We need a holder that carries a reed switch on a small air cylinder and can be set along it, so that the switch reports the piston's end position.

- Cylinder: aluminium, 70 mm outside, straight from 5.5 to 54.5 mm from its inner end, the datum. The far end is clear when the holder is fitted.
- Magnet: a radially magnetised ring on the piston, 54 mm outside, 27.5 to 32.5 mm from the datum at the signalled end.
- Switch: 5 mm round, 25 mm long, capsule in the tip, leads at the other end. It answers to field along its length. The field outside the cylinder is barely enough.
- Setting: slide until the contact closes 1 mm before the piston's stop, with the switch's axis about 23 mm from the datum, then lock. It must be resettable.
- Air fittings: in one line, 9.5 and 47.5 mm from the datum, 10.4 mm across corners. The outer is fitted afterwards. Given a quarter turn, the holder should be able to slide partly past the inner one.
- Room air, up to about 65 °C.
- 400 a year.

The switch has to sit close to a weak field and stay where it is set. I mill the holder from 6061 aluminium, which does not divert the field as magnetic steel would, and tumble off the burrs.

It is a ring 13 mm thick, which fits between the fittings with room to slide. The bore is 70.05 mm. One M3 screw across a 1.5 mm slit draws it shut; taking up the 0.05 mm closes the slit by only 0.05 x π = 0.16 mm. A step beside the slit gives the screw head a flat seat.

The switch is bonded in a 5.1 mm hole, 25 mm deep, square to the cylinder's axis and 34 mm from it. With its tip level with that axis the switch would lie across the radial field, so the tip stops 17 mm to one side, where part of the field runs along it. Only 0.7 mm of metal is left between tip and bore. Three corners of the 84 mm square are cut off; the fourth stays to enclose the switch.

A notch 12 mm wide and 8 mm deep straddles the inner fitting with 0.8 mm each side.

The part in OpenSCAD (millimetres):

```openscad
// Switch collar. The origin is on the cylinder's axis, in the notched face, which goes toward the cylinder's inner end.
// As set, that face is about 16.5 from the datum.

$fn = 96;

CYLINDER_D = 70;
COLLAR_T = 13;
COLLAR_W = 84;
COLLAR_CORNER = 20.5;
NOTCH_W = 12;
NOTCH_DEPTH = 8;
EAR_END = -16;
EAR_ROOT = 35.5;
SLIT_AT = -8;
SLIT_W = 1.5;
CLAMP_R = 38.7;
REED_AT = -34;
REED_D = 5;
REED_L = 25;  // the collar is slid until the reed closes 1 before the piston's stop
RUN = 0.05;
SLIP = 0.1;
SCREW_D = 3;
SCREW_CORE = 2.5;
SCREW_CLEARANCE = 3.4;

half = COLLAR_W / 2;
cut = half - COLLAR_CORNER;
eps = 0.01;

module blind_thread(d, core, depth, drilled) {
    translate([0, 0, -depth]) cylinder(d = d, h = depth);
    translate([0, 0, -drilled]) cylinder(d = core, h = drilled);
}

module profile() {
    difference() {
        polygon([
            [-half, half], [-half, -cut], [EAR_ROOT - half - cut, -EAR_ROOT], [EAR_END, -EAR_ROOT],
            [EAR_END, -half], [cut, -half], [half, -cut], [half, cut], [cut, half]
        ]);
        circle(d = CYLINDER_D + RUN, $fn = 288);
        translate([SLIT_AT, -half]) square([SLIT_W, half], center = true);
    }
}

difference() {
    linear_extrude(COLLAR_T) profile();

    // the notch clears a fitting if the collar is turned toward one
    rotate([90, 0, 90])
        linear_extrude(half + eps)
            hull()
                for (side = [-1, 1])
                    translate([0, side * (NOTCH_DEPTH - NOTCH_W / 2)]) circle(d = NOTCH_W);

    // reed switch bore
    translate([REED_AT, half, COLLAR_T / 2])
        rotate([-90, 0, 0])
            translate([0, 0, -REED_L]) cylinder(d = REED_D + SLIP, h = REED_L + eps);

    // clamp screw: clearance through the ear, thread beyond the slit
    translate([SLIT_AT, -CLAMP_R, COLLAR_T / 2])
        rotate([0, -90, 0]) {
            cylinder(d = SCREW_CLEARANCE, h = SLIT_AT - EAR_END + eps);
            blind_thread(SCREW_D, SCREW_CORE, 10, 12);
        }
}
```
